Eighty times a year, four to a robot, a wheel bearing must be kept from creeping out of its housing when the robot corners. The bearing is 30 mm outside and lies flush with the housing's face, which measures at least 42 x 48 mm. From the bearing's axis, two M3 threads stand at 14.5 mm across and 14.5 mm up, and at the same distances on the opposite side. A hub nose of 25 mm turns in the middle, and the hub's flange runs 5 mm in front of the face. The wheel pulls outward with about 100 N, and soil and water reach this place.

It needs a thin plate that catches the outer ring only. The 26 mm hole covers 2 mm of the ring's edge and leaves 0.5 mm round the turning hub nose, a narrow gap that keeps most soil off the bearing's seal.

Space in front sets the thickness. A 1.9 mm plate and a 1.65 mm button head stand 3.55 mm high, so the hub's flange clears them by 1.45 mm.

I choose stainless steel 304 because the piece sits bare in wet soil, and a laser cuts its whole shape. The outline is 40 mm square with 5 mm corners, inside the smallest housing face. Two 3.4 mm holes on the diagonal take the screws; each shares about 50 N, which is little for an M3.

The model, in build123d:

```python
"""Bearing retainer."""

import math
from collections import namedtuple
from build123d import *

THIN_SHEET = 1.9
BEARING_LEDGE_D = 26
RETAINER, RETAINER_SCREW = 40, 14.5
CLEARANCE = {2: 2.4, 2.5: 2.9, 3: 3.4, 4: 4.5, 5: 5.5, 6: 6.6}
DOWN = (0, 0, -1)
SIDES = (-1, 1)
Drilling = namedtuple("Drilling", "at along d depth tap thread pitch sink ream point", defaults=(0, 0, 0, 0, False, True))


def plain(at, along, d, depth, sink=0, ream=False, point=True):
    return Drilling(Vector(at), Vector(along).normalized(), d, depth, sink=sink, ream=ream, point=point)


def outline(points):
    """Corners (a, b), (a, b, chamfer) or (a, b, -radius) as a list of (point, middle of the arc that leads to it, or None)."""
    path = []
    for before, corner, after in zip([points[-1], *points], points, [*points[1:], points[0]]):
        p, size = Vector(*corner[:2]), corner[2] if len(corner) > 2 else 0
        back, on = (Vector(*before[:2]) - p).normalized(), (Vector(*after[:2]) - p).normalized()
        half = math.radians(back.get_angle(on)) / 2
        if size > 0:
            path += [(p + back * size, None), (p + on * size, None)]
        elif size < 0:
            leg = -size / math.tan(half)
            path += [(p + back * leg, None), (p + on * leg, p + (back + on).normalized() * (size - size / math.sin(half)))]
        else:
            path.append((p, None))
    return path


def drawn(points, plane=Plane.XY):
    """The face within these corners."""
    path = outline(points)
    with BuildSketch(plane) as sketch:
        with BuildLine():
            for (start, _), (end, middle) in zip([path[-1], *path], path):
                if middle is not None:
                    ThreePointArc(start, middle, end)
                elif (end - start).length > 1e-6:
                    Line(start, end)
        make_face()
    return sketch.sketch


def raised(points, z0, z1, plane=Plane.XY, mode=Mode.ADD):
    """Extrudes an outline between two levels of a plane."""
    extrude(drawn(points, plane.offset(z0)), z1 - z0, dir=plane.z_dir, mode=mode)


def oblong(a, b, radius=0):
    return [(a[0], b[0], -radius), (a[1], b[0], -radius), (a[1], b[1], -radius), (a[0], b[1], -radius)]


def drill(holes):
    """Cuts holes as the tools leave them; threads are plain, at their major diameter."""
    tools = []
    for h in holes:
        r, mouth = h.d / 2, (h.tap or h.d) / 2
        top = [(0, -0.5), (h.sink / 2, -0.5), (h.sink / 2, 0), (mouth, h.sink / 2 - mouth)] if h.sink else [(0, -0.5), (mouth, -0.5)]
        thread = [(mouth, h.thread), (r, h.thread)] if h.tap else []
        section = [*top, *thread, (r, h.depth), (0, h.depth + 0.6 * r * h.point)]
        face = Face(Wire.make_polygon([(a, 0, b) for a, b in section]))
        tools.append(Plane(h.at, z_dir=h.along).location * Solid.revolve(face, 360, Axis.Z))
    add(tools, mode=Mode.SUBTRACT)


def sized(spots, d):
    return [(x, y, d) for x, y in spots]


RETAINER_SCREWS = [(s * RETAINER_SCREW, s * RETAINER_SCREW) for s in SIDES]
points = oblong((-RETAINER / 2, RETAINER / 2), (-RETAINER / 2, RETAINER / 2), 5)
thickness = THIN_SHEET
holes = [(0, 0, BEARING_LEDGE_D), *sized(RETAINER_SCREWS, CLEARANCE[3])]
windows = ()

with BuildPart() as part:
    raised(points, 0, thickness)
    for window in windows:
        raised(window, 0, thickness, mode=Mode.SUBTRACT)
    if holes:
        drill([h if isinstance(h, Drilling) else plain((h[0], h[1], thickness), DOWN, h[2], thickness + 1) for h in holes])

result = part.part
```
